- Closes the bottom of a walker's leg and carries its caster. Eight are needed a year.
- Above: an ABS drain coupling, mouth down. Its mouth is the datum. The socket is 48.4 mm across and 19 mm deep, and ends at a stop with a 40.9 mm bore. The hub is 56 mm outside.
- In the middle: a threaded brass insert, put in from above. Its body is 14.08 mm across, knurled, with a 22 mm flange on top; its length will follow this part.
- Below: a lock washer, 27 mm across, which the caster's stem pulls up against this part.
- Floor: 68 mm below the datum.
- Worst load, for a moment: 1,200 N upward, with 600 N sideways at the floor.
- Indoor hall, with sweat and cleaning water.

The coupling is ABS, so an ABS plug can be solvent-cemented into it and becomes one piece with the leg. It is turned from rod, with spigot and bore cut in one chucking so that the caster stands true.

The spigot is 48.2 mm across, 0.2 under the socket, and fills its full 19 mm. The sideways load makes 600 × 68 = 41 N m at the mouth, and the full depth gives it the longest hold. Its top meets the coupling's stop, so weight goes up through solid plastic as well as through the cement. A flange 50 mm across and 3 mm thick closes the mouth.

The 14 mm through bore grips the insert's knurl. Under the washer, 1,200 N on 419 mm² is 2.9 MPa; the sideways load adds about 22 at its edge, which is to be tested. Chamfers of 0.5 mm at the top lead the spigot into its socket and the insert into its bore.

CAD program (FreeCAD, mm):

```python
"""Foot plug. Its spigot fits a 1-1/2 inch socket.
The spigot points up; z = 0 is the flange's underside, 3 mm below the coupling's mouth."""

import FreeCAD as App
import Part
from FreeCAD import Vector

SOCKET_DEPTH = 19
PLUG_D, PLUG_FLANGE_D, PLUG_FLANGE, PLUG_BORE = 48.2, 50, 3, 14
PLUG_H = PLUG_FLANGE + SOCKET_DEPTH
CHAMFER = 0.5

plug = Part.makeCylinder(PLUG_FLANGE_D / 2, PLUG_FLANGE)
plug = plug.fuse(Part.makeCylinder(PLUG_D / 2, PLUG_H))
plug = plug.cut(Part.makeCylinder(PLUG_BORE / 2, PLUG_H + 2, Vector(0, 0, -1))).removeSplitter()

circles = [e for e in plug.Edges if isinstance(e.Curve, Part.Circle)]
rims = [
    e for e in circles
    if abs(e.CenterOfMass.z - PLUG_H) < 1e-4
    or (abs(e.CenterOfMass.z) < 1e-4 and abs(e.Curve.Radius - PLUG_FLANGE_D / 2) < 1e-4)
]
plug = plug.makeChamfer(CHAMFER, rims)

result = plug
Part.show(result)
```
